A wire feeder hangs on the side of a travelling robot head. Its housing is the piece wanted here, 300 a year.

Datum: motor axis on the housing's front; x right, y back, z up.
- Front plate, x −34 to 38 and z −34 to 59, lies flat against it: M3 at (−26, 22) and (30, −27).
- Inside, a 42 mm stepper, 34 mm long, with M3 on a 31 mm square and a 22 mm pilot. Its shaft points forward; stall torque is 0.3 N m.
- A sensor of 8 mm diameter reaches in from the front at (1, 32). Its lead and the motor's go through the head's wall at y 23, z 46, in a 12 mm bush.
- The head's wall is at x 38. It alone carries the feeder: M4 at y 10, z −22 and at y 34, z 8.
- A sheet cover closes top and back, held by an M3 knob at x 22, y 25. Two side plates on the left: M3 at y 36, z 18 and 34.
- Above, a reel comes down to z 74.

Screws enter this housing from the front, both sides and the top, so it needs thick walls in several places. I mill it from a solid block of 6061-T6, 72 × 44 × 93 mm. A folded box would need inserts at every one of those points.

Two overlapping pockets, both cut from the back in one clamping, hollow it out. The lower is 44 mm square and leaves 1 mm round the motor. The upper is 44 × 36 mm and takes the sensor and the leads. Corner radii of 5.5 mm suit an 11 mm cutter or smaller.

A 3 mm front wall remains. The motor's screws are countersunk in it, so that the front plate lies flat. The right wall is 16 mm thick beside the motor, deep enough for the blind M4 threads that carry the feeder. The left wall is 12 mm there, and the top is 6 mm for the knob's thread.

A 14 mm hole from the right clears the bush and opens into the upper pocket.

The model, in CadQuery:

```python
"""Feeder case. The origin is on the motor's axis at the front plate's outer face, 10 mm ahead of the housing's front, so y here is the brief's y plus 10."""

import math
import cadquery as cq

HEAD_BUSH_D = 12
NEMA17 = 42
NEMA17_HOLES = 31
NEMA17_PILOT = 22
HEAD_SIDE_T = 4
FEEDER_X, FEEDER_Z, FACE_T, CASE_BACK, CASE_WALL = (-34, 38), (-34, 59), 10, 54, 3
FLANK_T = 1
FLANK_SCREW_Y = 46
FLANK_SCREW_Z = (18, 34)
SENSOR_AT = (1, 32)
FACE_SCREW_AT = [(-26, 22), (30, -27)]
KNOB_AT, FEEDER_DUCT, FEEDER_SCREW_AT = (22, 35), (33, 46), [(20, -22), (44, 8)]
PITCH = {3: 0.5, 4: 0.7}
CLEARANCE = {3: 3.4}


def window(x, z, width, height, r):
    """A rounded opening from the back of the case to its front wall."""
    return (
        cq.Workplane("XY")
        .box(width, CASE_BACK - FACE_T - CASE_WALL, height, centered=(True, False, True))
        .edges("|Y")
        .fillet(r)
        .translate((x, FACE_T + CASE_WALL, z))
    )


def tapping(m, depth):
    """The room that a tap leaves, plain at the major diameter; a blind hole ends in its core drill's point."""
    core, floor = round(m - PITCH[m], 1) / 2, depth + 2 * PITCH[m]
    return (
        cq.Workplane("XZ")
        .polyline([(0, 0), (m / 2, 0), (m / 2, -depth), (core, -depth), (core, -floor), (0, -floor - 0.6 * core)])
        .close()
        .revolve(360, (0, 0, 0), (0, 1, 0))
        .val()
    )


def threads(part, seat, points, m, length):
    """Blind tapped holes for screws whose heads bear on the seat."""
    room = tapping(m, length + math.ceil(3 * PITCH[m] + 0.5) / 2)
    return part.cut(seat.pushPoints(points).eachpoint(lambda place: room.moved(place), useLocalCoordinates=True))


case = cq.Workplane("XY", origin=(FEEDER_X[0], FACE_T, FEEDER_Z[0])).box(
    FEEDER_X[1] - FEEDER_X[0], CASE_BACK - FACE_T, FEEDER_Z[1] - FEEDER_Z[0], centered=False
)
case = case.cut(window(0, 0, NEMA17 + 2, NEMA17 + 2, 5.5))
case = case.cut(window(6, 35, 44, 36, 5.5))

front = cq.Workplane("XZ", origin=(0, FACE_T, 0))
case = case.copyWorkplane(front).pushPoints([(0, 0)]).hole(NEMA17_PILOT + 0.1, CASE_WALL)
case = case.copyWorkplane(front).pushPoints([SENSOR_AT]).hole(9, CASE_WALL)
case = (
    case.copyWorkplane(cq.Workplane("YZ", origin=(FEEDER_X[1], 0, 0)))
    .pushPoints([FEEDER_DUCT])
    .hole(HEAD_BUSH_D + 2, 14)
)
case = (
    case.copyWorkplane(front)
    .rarray(NEMA17_HOLES, NEMA17_HOLES, 2, 2)
    .cskHole(CLEARANCE[3], 2 * 1.12 * 3, 90, depth=CASE_WALL)
)

case = threads(case, cq.Workplane("XZ"), FACE_SCREW_AT, 3, 16)
case = threads(case, cq.Workplane("YZ", origin=(FEEDER_X[1] + HEAD_SIDE_T, 0, 0)), FEEDER_SCREW_AT, 4, 12)
case = threads(
    case,
    cq.Workplane("ZY", origin=(FEEDER_X[0] - FLANK_T, 0, 0)),
    [(z, FLANK_SCREW_Y) for z in FLANK_SCREW_Z],
    3,
    6,
)
case = case.copyWorkplane(cq.Workplane("XY", origin=(0, 0, FEEDER_Z[1]))).pushPoints([KNOB_AT]).hole(3, 6)

result = case
```
